- Job: close a quadcopter's body from below and carry its power electronics.
- Datum: the body's underside is z = 0; x from the centre line, y forward.
- Body outline: tail at y −82, 138 mm wide at −41, 84 at 32, flat front 108 wide at 104. M3 threads face down at (±44, −56) and (±38, 75).
- Carries four speed controllers, 24 × 32 × 7, at (±16, 72) and (±25, −44), cooled on both faces; a 56 mm square board at (0, 14), underside at z −14, holes 45 apart; a power module, 21 × 25 × 9, at (0, −48).
- Four phase sockets, 11.5 × 5.3 × 9, stand at z +18 at (±16, 94) and (±37, −6.5). They rise through body openings 19 × 21 at (±16.5, 89) and 17.5 × 24 at (±37, −10).
- Two 3.4 mm battery leads and a thin video lead pass at the tail. They get pulled.
- Ground is at z −49; keep 20 mm clear.
- 30 a year.

The sockets must be reached from above, yet belong to the harness below. So the tray grows four towers, 44.4 mm above its floor, each with two ledges for its socket and an open back for the wires. They are 15.3 × 9.1 mm and pass through the body's openings.

I print it in PETG on its floor, without tooling. Floor and walls are 1.6 mm, and the tray is 21 mm deep, which leaves 28 mm to the ground.

Each controller stands on two 3 mm ribs with air slots between and beside them, and holes for its ties. Upright slots in the walls let the air out. Four bosses hold the board on M3 inserts.

The screw wells take the heads deep inside and leave 3 mm under each, so short screws do. At the tail is a notch 18 mm wide. Two ribs behind the power module take a pull on the main leads, and a lug on the left one ties down the video lead.

The model, in CadQuery:

```python
"""Tray. Here z is measured up from the ground, so the body's underside, the brief's z = 0, is at z = 49 (BODY_Z)."""

import math
from itertools import accumulate
import cadquery as cq


def paired(points):
    """Each place on the right, and its twin on the left."""
    return [(side * p[0], *p[1:]) for p in points for side in (1, -1)]


M3_CLEAR = 3.4
M3_HEAD_ROOM = 6.4
M3_INSERT = 4.0
TIE_W = 2.5
TIE_T = 1
LEAD_IN = 0.4
TRAY_Z = 28
BODY_Z = 49
SKIN = 1.6
FRONT_Y = 104
PLAN = [(0, -82), (18, -80), (35, -75), (50, -67), (62, -56), (69, -41), (66, -27), (58, -15), (49, -2), (44, 12), (42, 32), (43, 54),
        (49, 68), (58, 78), (62, 86), (61, 95), (59, 102), (54, FRONT_Y)]  # right half, from the tail to the flat front
TAIL_SLOT_XS = (38, 47, 56)
REAR_PILLAR, FRONT_PILLAR = (44, -56), (38, 75)
PILLARS = paired([REAR_PILLAR, FRONT_PILLAR])
PILLAR_D = 9
REAR_WELL = (37, -11, 17.5, 22)
TRAY_FLOOR_Z, TRAY_EDGE = TRAY_Z + SKIN, 2
TRAY_SLOT_W, TRAY_SLOT_H, TRAY_SLOT_Z, TRAY_TAIL_X, TRAY_LOBE_YS = 2.4, 10, 38, 17, (-19, -5)
LEAD_PORT_Z = 42
BOARD_HOLES = 45
BOARD_BOSS_D = 8
PDB_Y, PDB_Z = 14, 35
ESC = (24, 32, 7)
ESC_TIE_PITCH = 16
ESC_LIFT = 3
FRONT_ESC, REAR_ESC = (16, 72), (25, -44)
MODULE, MODULE_Y, RELIEF_X = (21, 25, 9), -48, 8
VIDEO_TIE_Y = -71
VIDEO_TIE_Z = 41.2
RELIEF_T = 2.4
MR30 = (11.5, 5.3, 9)
FRONT_TOWER, REAR_TOWER = (FRONT_ESC[0], 94), (REAR_WELL[0], -6.5)  # they hold the controllers' sockets up at the body's rim
TOWER_WALL = 1.8
PHASE_SOCKET_Z = 67
ESCS = paired([FRONT_ESC, REAR_ESC])
TOWERS = paired([FRONT_TOWER, REAR_TOWER])
BOARD_CORNERS = paired([(BOARD_HOLES / 2, BOARD_HOLES / 2), (BOARD_HOLES / 2, -BOARD_HOLES / 2)])


def normals(half):
    """The outward direction at each point of a half outline."""
    pts = [cq.Vector(*p) for p in half]
    ways = [cq.Vector(1, 0), *((b - p).normalized() + (p - a).normalized() for a, p, b in zip(pts, pts[1:], pts[2:])), cq.Vector(-1, 0)]
    return [cq.Vector(w.y, -w.x).normalized() for w in ways]


def outline(z, inset=0):
    """The waisted plan at height z, drawn in by inset."""
    right = [cq.Vector(*p, z) - n * inset for p, n in zip(PLAN, normals(PLAN))]
    points = [cq.Vector(-p.x, p.y, z) for p in right[:0:-1]] + right
    steps = [math.dist(a, b) for a, b in zip(PLAN, PLAN[1:])]
    rate = cq.Vector(-0.8, 0, 0)
    sides = cq.Edge.makeSpline(points, [rate, rate], parameters=[0, *accumulate(steps[::-1] + steps)], scale=False)
    return cq.Wire.assembleEdges([sides, cq.Edge.makeLine(points[-1], points[0])])


def level(z, y=0):
    """A level workplane at height z."""
    return cq.Workplane("XY", origin=(0, y, z))


shell = cq.Solid.makeLoft([outline(TRAY_Z, TRAY_EDGE), outline(TRAY_Z + TRAY_EDGE + 1), outline(BODY_Z)], True)
hollow = cq.Solid.makeLoft([outline(TRAY_FLOOR_Z, TRAY_EDGE + 1), outline(TRAY_FLOOR_Z + TRAY_EDGE, SKIN), outline(BODY_Z + 1, SKIN)], True)
tray = cq.Workplane(obj=shell).cut(cq.Workplane(obj=hollow))

# cooling slots
tray = tray.cut(level(TRAY_SLOT_Z).pushPoints(paired([(x, -70) for x in (TRAY_TAIL_X, *TAIL_SLOT_XS)])).box(TRAY_SLOT_W, 26, TRAY_SLOT_H))
tray = tray.cut(level(TRAY_SLOT_Z).pushPoints([(0, y) for y in TRAY_LOBE_YS]).box(140, TRAY_SLOT_W, TRAY_SLOT_H))

# tie slots under the rim
tray = tray.cut(level(BODY_Z - 3).pushPoints(paired([(28, -77), (46, 62)])).box(8, 8, 1.6))

# notch for the battery and video leads
tray = tray.cut(
    cq.Workplane("XY", origin=(-2, PLAN[0][1], BODY_Z))
    .box(18, 8, 2 * (BODY_Z - LEAD_PORT_Z + 3))
    .edges("|Y").fillet(2)
)

# screw wells
tray = (
    tray
    .union(level(TRAY_Z).pushPoints(PILLARS).circle(PILLAR_D / 2 + 0.3).extrude(BODY_Z - TRAY_Z))
    .cut(level(TRAY_Z).pushPoints(PILLARS).circle(M3_HEAD_ROOM / 2).extrude(BODY_Z - TRAY_Z - 3))
    .cut(level(TRAY_Z).pushPoints(PILLARS).circle(M3_CLEAR / 2).extrude(BODY_Z - TRAY_Z))
)

# bosses for the distribution board, with holes for heat-set inserts
tray = (
    tray
    .union(level(PDB_Z, PDB_Y).pushPoints(BOARD_CORNERS).circle(BOARD_BOSS_D / 2).extrude(TRAY_FLOOR_Z - PDB_Z))
    .copyWorkplane(level(PDB_Z, PDB_Y))
    .pushPoints(BOARD_CORNERS)
    .cskHole(M3_INSERT, M3_INSERT + 2 * LEAD_IN, 90, PDB_Z - TRAY_FLOOR_Z)
)

# each controller stands on two ribs, with air slots between and beside them
ribs = level(TRAY_FLOOR_Z).rarray(1, ESC_TIE_PITCH, 1, 2).rect(ESC[0], TIE_W + 1).extrude(ESC_LIFT)
slots = (
    level(TRAY_FLOOR_Z)
    .rarray(ESC[0] + TIE_T + 0.6, ESC_TIE_PITCH, 2, 2).rect(TIE_T + 0.6, TIE_W + 1)  # for the ties
    .moveTo(0, 0).rect(ESC[0] - 4, 9)
    .rarray(1, ESC[1] - 5, 1, 2).rect(ESC[0] - 4, 4)
    .extrude(SKIN, both=True)
)
for x, y in ESCS:
    tray = tray.union(ribs.translate((x, y, 0))).cut(slots.translate((x, y, 0)))

# towers, open at the back for the phase wires
width, depth, height = MR30[0] + 0.2, MR30[1] + 0.2, PHASE_SOCKET_Z + MR30[2] - 2 - TRAY_FLOOR_Z
tray = (
    tray
    .union(level(TRAY_FLOOR_Z).pushPoints(TOWERS).rect(width + 2 * TOWER_WALL, depth + 2 * TOWER_WALL).extrude(height))
    .cut(level(TRAY_FLOOR_Z, -TOWER_WALL / 2).pushPoints(TOWERS).rect(width - 2, depth + TOWER_WALL).extrude(height))
    .faces(">Z").edges().chamfer(LEAD_IN)
)

# the socket stands on two ledges
tray = tray.cut(level(PHASE_SOCKET_Z).pushPoints(TOWERS).rect(width, depth).extrude(MR30[2]))

tray = tray.cut(level(TRAY_FLOOR_Z, PDB_Y).rarray(8, 1, 5, 1).box(3, 34, 2 * SKIN))

# two ribs behind the power module take a pull on the main leads
relief_y = MODULE_Y - MODULE[1] / 2
relief_length = relief_y - PLAN[0][1] - SKIN - 0.1
tray = tray.union(
    level(TRAY_FLOOR_Z)
    .pushPoints(paired([(RELIEF_X, relief_y - relief_length / 2)]))
    .rect(RELIEF_T, relief_length)
    .extrude(7)
)

# lug for the video lead's tie
tray = (
    tray
    .union(level(TRAY_FLOOR_Z).center(-RELIEF_X, VIDEO_TIE_Y).rect(RELIEF_T, 9).extrude(VIDEO_TIE_Z - TRAY_FLOOR_Z))
    .cut(level(VIDEO_TIE_Z - 3).center(-RELIEF_X, VIDEO_TIE_Y).rect(RELIEF_T, TIE_W + 1).extrude(-(TIE_T + 0.6)))
)

result = tray
```
